- It gives a knee servo a second pivot, opposite its driven shaft, in a fighting robot's leg.
- Datum: the shaft's axis at the servo's bottom face; z away from the servo, x towards its far end.
- The servo's case is 40.7 x 20.4 mm, from x -10.2 to 30.5. M2 threads, 4.5 mm deep, at x -7.7 and 28, y ±7.7.
- A 1.5 mm link plate lies at z 8, with an 8.1 mm hole on the axis. It is screwed on with M2 at x 11, y ±7.7.
- Beyond it, a bearing's inner ring (3 mm bore) ends at z 11.6. An M3 screw clamps the ring over a 3 x 6 mm shim, 0.3 mm thick at its middle size.
- The shim must stay in place while the bearing's plate is fitted.
- Up to 68 N across the pivot. Every gram rides on the leg. 160 a year.

The cap needs a pivot square to a flat seat, threads and little weight, so it is milled from aluminium flat bar in two set-ups and anodised black.

Its body matches the servo's outline and is 8 mm thick, which puts the link plate where it belongs. An 8 mm boss passes through that plate and ends in a recess, 6.1 mm wide and 0.2 mm deep. The recess keeps the shim in place, and its floor at z 11.3 leaves the 0.3 mm that the shim fills. The M3 thread runs right through, so the pivot screw gets a long hold.

The corners are stepped down to 2 mm. M2 x 6 screws then reach 4 mm into the servo, and their heads stay below the link plate.

Windows through the body save weight. They leave a core under the boss, a land for each plate screw and outer walls of at least 1.4 mm.

The model, in OpenSCAD:

```openscad
// Knee cap. Its boss reaches the bearing in the knee's inner plate.

$fn = 96;
eps = 0.01;

T = 1.5;                            // the link plate and the bearing's plate
M2 = 2;
M3 = 3;
M2_HOLE = 2.2;
LEAD_IN = 0.3;
FLANGE_T = 0.6;
OUTER_WIDTH = 3;
INNER_WIDTH = 4;
RING_PROUD = FLANGE_T + (INNER_WIDTH - OUTER_WIDTH) / 2;        // inner ring above the plate, on the flange side
GAP = INNER_WIDTH - RING_PROUD - T;                             // and on the other side: the gap between two plates that turn
SHIM_T = 0.3;
SHIM_SEAT = 6.1;                    // the recess that keeps the shim in place
SHIM_RIM = 0.2;
SERVO_L = 40.7;                     // standard size case
SERVO_W = 20.4;
SERVO_H = 36;
SERVO_R = 1.5;
SERVO_MID = SERVO_L / 2 - SERVO_W / 2;
SERVO_ROW = 7.7;                    // M2 holes in the case's corners, and at 11 for the link plate
SERVO_FAR = 28;
SERVO_HALFWAY = 11;
SERVO_CORNERS = [for (x = [-SERVO_ROW, SERVO_FAR], y = [-SERVO_ROW, SERVO_ROW]) [x, y]];
HORN_TOP = 7;
CAP_T = 8;
CAP_STEP = 6;
CAP_STEP_R = 2.3;
KNEE_BOSS = 8;
CAP_WINDOW_R = 2.1;
CAP_WINDOWS = [[17, 0, 24, 8.4], [19, 0, 11, 17.6], [6.5, 0, 4.6, 17.6],
               [-0.5, -6.5, 7, 4.6], [-0.5, 6.5, 7, 4.6], [-6.5, 0, 4.6, 8]];   // x, y, length, width
STACK = SERVO_H + CAP_T;            // between the two plates that hold a servo
LEG_IN = -16.5;                     // inside faces of the hip, knee and ankle blocks, from the roll axes
LEG_OUT = 39.5;
REAR_OUT = LEG_OUT - HORN_TOP;      // inside faces of a rear link
REAR_IN = REAR_OUT - STACK;
SHORT_SPACER = REAR_IN - LEG_IN - T - GAP - SHIM_T;
KNEE_SEAT = T + SHORT_SPACER;

reach = 2 * SERVO_R + CAP_STEP_R;
top = CAP_T + KNEE_SEAT + SHIM_RIM;

module rounded_rectangle(length, width, r) {
    offset(r = r)
        square([length - 2 * r, width - 2 * r], center = true);
}

module servo_section() {
    translate([SERVO_MID, 0])
        rounded_rectangle(SERVO_L, SERVO_W, SERVO_R);
}

module boss() {
    r = KNEE_BOSS / 2;
    rotate_extrude()
        polygon([[0, CAP_T / 2], [r, CAP_T / 2], [r, top - LEAD_IN], [r - LEAD_IN, top], [0, top]]);
}

module hole(d) {
    translate([0, 0, -eps])
        cylinder(d = d, h = top + 2 * eps);
}

difference() {
    union() {
        linear_extrude(CAP_T)
            servo_section();
        boss();
    }

    translate([0, 0, top - SHIM_RIM])
        cylinder(d = SHIM_SEAT, h = SHIM_RIM + eps);

    // steps for the heads of the corner screws
    for (p = SERVO_CORNERS)
        translate([p.x + reach * sign(p.x), p.y + reach * sign(p.y), CAP_T - CAP_STEP])
            linear_extrude(CAP_STEP + eps)
                rounded_rectangle(2 * (reach + CAP_STEP_R), 2 * (reach + CAP_STEP_R), CAP_STEP_R);

    translate([0, 0, -eps])
        linear_extrude(CAP_T + 2 * eps)
            for (w = CAP_WINDOWS)
                translate([w[0], w[1]])
                    rounded_rectangle(w[2], w[3], CAP_WINDOW_R);

    for (p = SERVO_CORNERS)
        translate(p)
            hole(M2_HOLE);
    for (y = [-SERVO_ROW, SERVO_ROW])
        translate([SERVO_HALFWAY, y])
            hole(M2);
    hole(M3);
}
```
